Three of these tie the left and right sides of a camera gantry's frame together: one at the top front, one at the top rear and one low at the rear.

Requirements:
- It fits between two legs whose inner faces are 2180 apart.
- Each leg offers an upright slot: mouth 8.2, lip 4.5 thick, chamber 20 wide. A 5 mm key reaches through the leg at two points, 40 apart vertically.
- The joint must not let the beam turn in the slot.
- The top front beam carries four shaft supports, each on an M5 screw in its front face 20 below the top edge, at 207 and 621 either side of the middle.
- The top beams take M8 corner brackets 20 and 60 from each end; the top rear beam also takes an M6 diagonal underneath, 832 from each end.
- Up to 180 N acts along it when the carriage's drive pulls its hardest.
- Thirty a year.

Many fixings on several faces, and three positions for one part, call for slots rather than drilled holes. I use 40 x 80 slotted profile in 6063-T6, sawn to 2180 and set with its 80 side upright. The upper slot of the front face then runs 20 below the top edge, where the shaft supports screw on. The slot underneath takes the diagonals.

Each end has two cores, 40 apart, tapped M8 and 24 deep. A button-head screw in each hooks behind the leg's lip. Two screws one above the other stop the beam from turning, which a profile with a single core could not do.

The 180 N along the beam is small for this section. Nothing else is machined, so one part serves at all three places, and its saw cuts set the frame's width.

The model, in build123d:

```python
"""Cross beam."""

from functools import cache
from build123d import *

CELL = 40
SLOT_MOUTH, SLOT_LIP, SLOT_WIDTH, SLOT_DEPTH, SLOT_FLOOR = 8.2, 4.5, 20, 12.25, 11.5
CORE = 6.8
CORE_THREAD = 24
PROFILE_WALL = 2
VOID_FLOOR = 14
WIDTH = 2260
CROSS_LENGTH = WIDTH - 2 * CELL
Z = Vector(0, 0, 1)
SIGNS = (-1, 1)
DOWN = (Align.CENTER, Align.CENTER, Align.MAX)


def on(point, out=Z, along=None):
    """A place on a face: its Z points out of the face, its X along it."""
    return Location(Plane(origin=Vector(point), x_dir=along, z_dir=out))


def drill(places, d, depth):
    with Locations(*places):
        Cylinder(d / 2, depth, align=DOWN, mode=Mode.SUBTRACT)


@cache
def profile(cells):
    """The frame's section: one cell wide along X, one or two along Y."""
    half, cores = CELL / 2, [(0, (k - (cells - 1) / 2) * CELL) for k in range(cells)]
    side = [(SLOT_MOUTH / 2, 1), (SLOT_MOUTH / 2, -SLOT_LIP), (SLOT_WIDTH / 2, -SLOT_LIP), (SLOT_WIDTH / 2, (SLOT_WIDTH - SLOT_FLOOR) / 2 - SLOT_DEPTH), (SLOT_FLOOR / 2, -SLOT_DEPTH)]
    mouths = [Location((0, j * cells * half), 90 - 90 * j) for j in SIGNS] + [Location((i * half, y), -90 * i) for i in SIGNS for _, y in cores]
    void = half - SLOT_WIDTH / 2 - PROFILE_WALL
    with BuildSketch() as section:
        RectangleRounded(CELL, cells * CELL, 4)
        with Locations(*mouths):
            Polygon(*side[::-1], *[(-x, y) for x, y in side], align=None, mode=Mode.SUBTRACT)
        with Locations(*cores):
            Circle(CORE / 2, mode=Mode.SUBTRACT)
        with GridLocations(CELL - void - PROFILE_WALL, cells * CELL - void - PROFILE_WALL, 2, 2):
            RectangleRounded(void - PROFILE_WALL, void - PROFILE_WALL, 2, mode=Mode.SUBTRACT)
        if cells == 2:
            quarter = [(half - PROFILE_WALL, void), (VOID_FLOOR / 2 + SLOT_DEPTH - void, void), (VOID_FLOOR / 2, SLOT_DEPTH)]
            upper = quarter + [(-x, y) for x, y in quarter[::-1]]
            Polygon(*upper, *[(-x, -y) for x, y in upper], align=None, mode=Mode.SUBTRACT)
    return section.sketch


def core_ends(cells, length, ends=SIGNS):
    """The mouths of a profile's cores; the profile lies about its middle, along Z."""
    return [on((0, (k - (cells - 1) / 2) * CELL, end * length / 2), Z * end) for end in ends for k in range(cells)]


cells = 2
length = CROSS_LENGTH
ends = SIGNS

with BuildPart() as part:
    extrude(profile(cells), length / 2, both=True)
    drill(core_ends(cells, length, ends), 8, CORE_THREAD)

result = part.part
```
